When the drone lands, a post under each arm pushes up on the arm tube. The tube has a thin wall, 45 mm outside and 2.5 mm thick, and a post must not press on it directly. Design what goes between.

Datum: the end face of a collar already bonded on the tube, against which your part stops. The post stands 10 mm outboard of that face, directly under the tube. Its top is a flat disc of 9.6 mm, 27 mm below the tube's axis. The next fitting on the tube begins 127 mm from the datum.

A hard landing presses with 1.3 kN. In flight the arm bends up to a millimetre away from the post and comes back, so nothing may tie the two together. The part must not creep or turn while it is being fixed to the tube. Outdoor use; 240 a year.

The push has to reach the tube over a wide area, so I bond a sleeve round it. It is 70 mm long with a 45.3 mm bore, turned from thick 6061-T6 tube. The outside is 55 mm, which leaves a wall of 4.85 mm.

A round sleeve would touch the post along a line. I mill a flat 27 mm from the axis, only 0.5 mm deep, which comes out 10.4 mm wide: enough for the 9.6 mm disc. The flat is 20 mm long and centred on the post. Over the disc's 72 mm², 1.3 kN gives 18 MPa. The arm can lift off and settle again, since the faces are plain.

The flat must face down when the adhesive sets. Two M5 threads, one at each side at mid-length, take set screws that hold the sleeve while it cures. They lie level with the tube's axis, where bending stresses it least.

The model, in CadQuery:

```python
"""Leg sleeve."""

import cadquery as cq

GLUE_GAP = 0.3  # on the diameter of a seat that is bonded to a drawn tube, whose paint is masked there
ARM_D = 45
ARM_SEAT = ARM_D + GLUE_GAP
COLLAR_TO = 347
SLEEVE_D, SLEEVE_L, SLEEVE_FLAT, SLEEVE_POST_AT = 55, 70, 27, 357


def make_leg_sleeve():
    """Along z; the flat at +x rests on the arm post, and a set screw at each side holds the sleeve while its bond cures."""
    at = SLEEVE_POST_AT - COLLAR_TO
    sleeve = (
        cq.Workplane("XY")
        .circle(SLEEVE_D / 2)
        .circle(ARM_SEAT / 2)
        .extrude(SLEEVE_L)
        .faces("<Z or >Z")
        .edges()
        .chamfer(1)
    )
    flat = cq.Workplane("XY", origin=(SLEEVE_FLAT, 0, 0)).box(
        SLEEVE_D - SLEEVE_FLAT, 2 * SLEEVE_D, 2 * at, centered=(False, True, False)
    )
    screws = cq.Workplane("XZ", origin=(0, 0, SLEEVE_L / 2)).circle(5 / 2).extrude(SLEEVE_D, both=True)
    return sleeve.cut(flat).cut(screws)


result = make_leg_sleeve()
```
